Small lenses on a laser bench each need a holder that can be focused along the beam and then locked. The beam runs 25 mm above the flat bench plate; take the point on the plate under the lens as datum. Each lens is 12.7 mm in diameter, up to 5 mm thick, and is bonded in with its flat face 2 mm behind the datum. Six of the seven in an instrument are cylinder lenses, whose axis must lie level and square to the beam. Sixteen millimetres to one side, the plate has a 4 mm dowel standing 5 mm high and an M4 thread, 4 mm behind and 4 mm ahead of the datum. Focusing takes 2.5 mm each way. Neighbouring beams are 80 mm apart, and a laser's heat sink begins 14 mm behind the nearest datum. Stray reflections must be kept down. The screw is worked from above. Seven per instrument makes 1,050 a year.

The holder must slide along the beam without wandering sideways, then stay put. One slot does both: it is 4.1 mm wide and fits over the dowel and the M4 screw, which together guide it. At 17.1 mm long it allows 2.5 mm each way. The play of 0.1 mm over their 8 mm spacing lets the mount turn by up to 0.7 degrees before it is locked, so it is squared by eye or by the beam.

The part is milled from 6061-T6 bar, the bench's usual metal, and anodised black against reflections. The foot is 32 x 22 x 6 mm, thick enough to cover the 5 mm dowel. With the mount squared and pushed fully back, it stays 0.5 mm clear of the heat sink, so it can't be longer. The upright is 20 mm wide and 8 mm thick and stays 2.5 mm clear of the screw's head, so a key comes straight down.

The lens sits in a 12.8 mm bore, 6 mm deep, against a shoulder with an 11 mm opening. That sets its place and leaves 0.05 mm all round for adhesive. The round bore doesn't set the angle of a cylinder lens, so its axis is turned level before the adhesive sets.

The model, in CadQuery:

```python
"""Optic mount."""

import cadquery as cq

BEAM = 25
MOUNT_SHOULDER = -2
MOUNT_FOOT = 6
MOUNT_SLOT = 4.1
MOUNT_SCREW = (16, 4, 0)
FOCUS_TRAVEL = 2.5


def mount_foot():
    x, reach = MOUNT_SCREW[0], MOUNT_SCREW[1] + FOCUS_TRAVEL
    foot = (
        cq.Workplane("XY")
        .center(6, 0)
        .rect(32, 22)
        .extrude(MOUNT_FOOT)
        .edges("|Z")
        .fillet(2)
    )
    slot = (
        cq.Workplane("XY")
        .center(x, 0)
        .slot2D(2 * reach + MOUNT_SLOT, MOUNT_SLOT, 90)
        .extrude(MOUNT_FOOT)
    )
    return foot.cut(slot)


def optic_seat():
    """Half-inch optics are bonded against the shoulder."""
    front = cq.Workplane("XZ", origin=(0, 4, BEAM))
    seat = front.circle(12.8 / 2).extrude(4 - MOUNT_SHOULDER)
    bore = front.circle(11 / 2).extrude(8)
    return seat.union(bore)


upright = (
    cq.Workplane("XY", origin=(0, 0, MOUNT_FOOT))
    .rect(20, 8)
    .extrude(36 - MOUNT_FOOT)
)
mount = mount_foot().union(upright).cut(optic_seat())

result = mount
```
